- Carries a servo motor's rotor, brake hub and encoder, and drives the machine.
- Stations run rearwards from the mounting face; the pilot stands 4 forward.
- Output: 35 h6 x 79, key 10 x 8 x 63, M8 thread in the end. A hub pushed home must clear the pilot.
- Seal on 40, -3.5 to 3.5. Front bearing: bore 40, 7 to 30, its inner ring fixed both ways.
- Rotor plates: bore 45.05, 50 to 154, keyed by 10 x 8 x 100. Clamping rings, bore 44.9, 10 long, at both ends.
- Brake hub: bore 35, 216 to 255, key 10 x 8 x 28. Rear bearing: bore 30, 255 to 271.
- Encoder: 1:10 taper from 9.25 at 280, 12 long, M4 screw.
- Loads: 1,600 N across at -47.5, 800 N rearwards, 67 N m.
- 3,000 a year.

Everything must slide on from one end or the other, so the diameters fall both ways from a 50 mm collar at 30 to 40. The collar stops the front bearing on one side and the first clamping ring on the other. A circlip groove of 37.5 mm, in front of the bearing, takes the rearward thrust.

The 45 mm seat runs 4 mm past the second ring, which leaves room for a stack of any length within tolerance. The core key stands 3 mm above the seat, so it has to end inside the shortest stack: 52 plates of 1.95 mm end at 151.4. Its keyway therefore starts 0.5 mm behind the first ring and runs from 50.5 to 150.5, which leaves the second ring 0.9 mm. In the middle of the plates the key would end at 152, and hold that ring 0.6 mm off them. The output shoulder stands 1.5 mm proud of the pilot, which keeps a hub clear.

C45 is turned, milled for three keyways and ground on the seats; the seal's track is hardened. Both tapped ends have a 60 degree centre, on which the shaft is turned and ground. At the outer keyway's inner end, counting only the 30 mm circle under it, bending is 50 N m / 2,650 mm³ = 19 MPa.

The model, in CadQuery:

```python
"""Shaft. z is the station; the keyways lie on +y."""

from math import radians, tan
import cadquery as cq

PILOT_H = 4
LEAD_IN = 0.5
STACK_L = 100
AT_STACK = 52
FRONT_BEARING, AT_FRONT_BEARING = (40, 90, 23), 7  # 6308: bore, outside, width
REAR_BEARING, AT_REAR_BEARING = (30, 62, 16), 255  # 6206
AT_KEEPER = AT_FRONT_BEARING + FRONT_BEARING[2]
MAGNET_ROWS = 4
CORE_PLATE_T, PACK_PLATES = 2, 13  # strip held to 0.05: the shortest pack is still longer than its row of magnets
PACK_L = PACK_PLATES * CORE_PLATE_T
CORE_L, SEAT_SPARE = MAGNET_ROWS * PACK_L, 4
AT_CORE = AT_STACK + (STACK_L - CORE_L) / 2
END_HUB_L = 10
SHAFT_D, SHAFT_L, SHAFT_TAP = 35, 79, 25  # shaft end 35 h6 with a DIN 6885 key 10 x 8
AT_SHOULDER = -PILOT_H - 1.5  # a hub that is drawn home runs clear of the pilot
AT_TIP = AT_SHOULDER - SHAFT_L
COLLAR_D, CORE_SEAT_D, NECK_D, HUB_SEAT_D, TAIL_D, AT_HUB = 50, 45, 40, 35, 24, 216
AT_TAPER, TAPER_D, TAPER_L, TAPER, TAIL_TAP = 280, 9.25, 12, 1 / 10, 10
CENTRE_D, CENTRE_ANGLE = {4: 6.7, 8: 12.2}, 60  # the cones of DIN 332-D, by thread, on which the shaft is turned and ground
CLIP_D = 37.5
CLIP_GROOVE_W = 1.85
KEY_W, KEY_H, KEYWAY_DEPTH, KEY_GRIP = 10, 8, 5, 0.02  # keyways P9
KEY_L, AT_KEY, BRAKE_KEY_L, AT_BRAKE_KEY, CORE_KEY_L = 63, AT_TIP + 37, 28, 235, 100
AT_CORE_KEY = AT_CORE + 0.5 + CORE_KEY_L / 2  # close behind the first ring, so that the key ends inside the shortest stack


def slope(length, angle):
    return length * tan(radians(angle))


def turned(points):
    """Revolves a half section, given as (radius, z), about the z axis."""
    return cq.Workplane("XZ").polyline(points).close().revolve(360, (0, 0, 0), (0, 1, 0))


def tap_drill(d):
    return round(d - THREAD_PITCH[d], 1)


def drill_depth(d, thread):
    """Depth at full diameter of the core hole under a blind thread."""
    return thread + 1.6 * THREAD_PITCH[d]


def tapped(d, thread, end, way):
    """A blind tapped hole with its centre cone; it enters at z = end and runs up (way 1) or down (way -1)."""
    core, depth = tap_drill(d), drill_depth(d, thread)
    section = [
        (0, 0), (CENTRE_D[d] / 2, 0), (d / 2, slope((CENTRE_D[d] - d) / 2, 90 - CENTRE_ANGLE / 2)),
        (d / 2, thread), (core / 2, thread), (core / 2, depth), (0, depth + slope(core / 2, 20)),
    ]
    return turned([(r, end + way * z) for r, z in section])


THREAD_PITCH = {3: 0.5, 4: 0.7, 5: 0.8, 6: 1, 8: 1.25}
AT_CORE_SEAT, AT_NECK = AT_CORE - END_HUB_L, AT_CORE + CORE_L + END_HUB_L + SEAT_SPARE
AT_TAIL, AT_END = AT_REAR_BEARING + REAR_BEARING[2] + 1, AT_TAPER + TAPER_L
AT_CLIP = AT_FRONT_BEARING - CLIP_GROOVE_W
BEARING_GRIP = 0.01  # k5 journals
SHAFT_STEPS = [
    (SHAFT_D, AT_TIP, AT_SHOULDER), (FRONT_BEARING[0] + BEARING_GRIP, AT_SHOULDER, AT_KEEPER), (COLLAR_D, AT_KEEPER, AT_CORE_SEAT),
    (CORE_SEAT_D, AT_CORE_SEAT, AT_NECK), (NECK_D, AT_NECK, AT_HUB), (HUB_SEAT_D - 0.03, AT_HUB, AT_REAR_BEARING),
    (REAR_BEARING[0] + BEARING_GRIP, AT_REAR_BEARING, AT_TAIL), (TAIL_D, AT_TAIL, AT_TAPER),
]
KEYWAYS = [(KEY_W - KEY_GRIP, SHAFT_D / 2 - KEYWAY_DEPTH, AT_KEY, KEY_L), (KEY_W - KEY_GRIP, HUB_SEAT_D / 2 - KEYWAY_DEPTH, AT_BRAKE_KEY, BRAKE_KEY_L),
           (KEY_W - KEY_GRIP, CORE_SEAT_D / 2 - KEYWAY_DEPTH, AT_CORE_KEY, CORE_KEY_L)]


def shaft_profile():
    """Half section from tip to tail; each step is chamfered at the end that a part passes."""
    points = []
    for d, start, end in SHAFT_STEPS:
        r = d / 2
        points += [(r - LEAD_IN, start), (r, start + LEAD_IN)] if start <= AT_KEEPER else [(r, start)]
        points += [(r, end - LEAD_IN), (r - LEAD_IN, end)] if start >= AT_KEEPER else [(r, end)]
    return [*points, (TAPER_D / 2, AT_TAPER), ((TAPER_D - TAPER * TAPER_L) / 2, AT_END)]


shaft = turned([(0, AT_TIP), *shaft_profile(), (0, AT_END)])
shaft = shaft.cut(turned([(CLIP_D / 2, AT_CLIP), (COLLAR_D, AT_CLIP), (COLLAR_D, AT_FRONT_BEARING), (CLIP_D / 2, AT_FRONT_BEARING)]))
for width, floor, middle, length in KEYWAYS:
    shaft = shaft.cut(cq.Workplane("XZ", origin=(0, floor, middle)).slot2D(length, width, 90).extrude(-KEY_H))
for d, depth, end, way in ((8, SHAFT_TAP, AT_TIP, 1), (4, TAIL_TAP, AT_END, -1)):
    shaft = shaft.cut(tapped(d, depth, end, way))

result = shaft
```
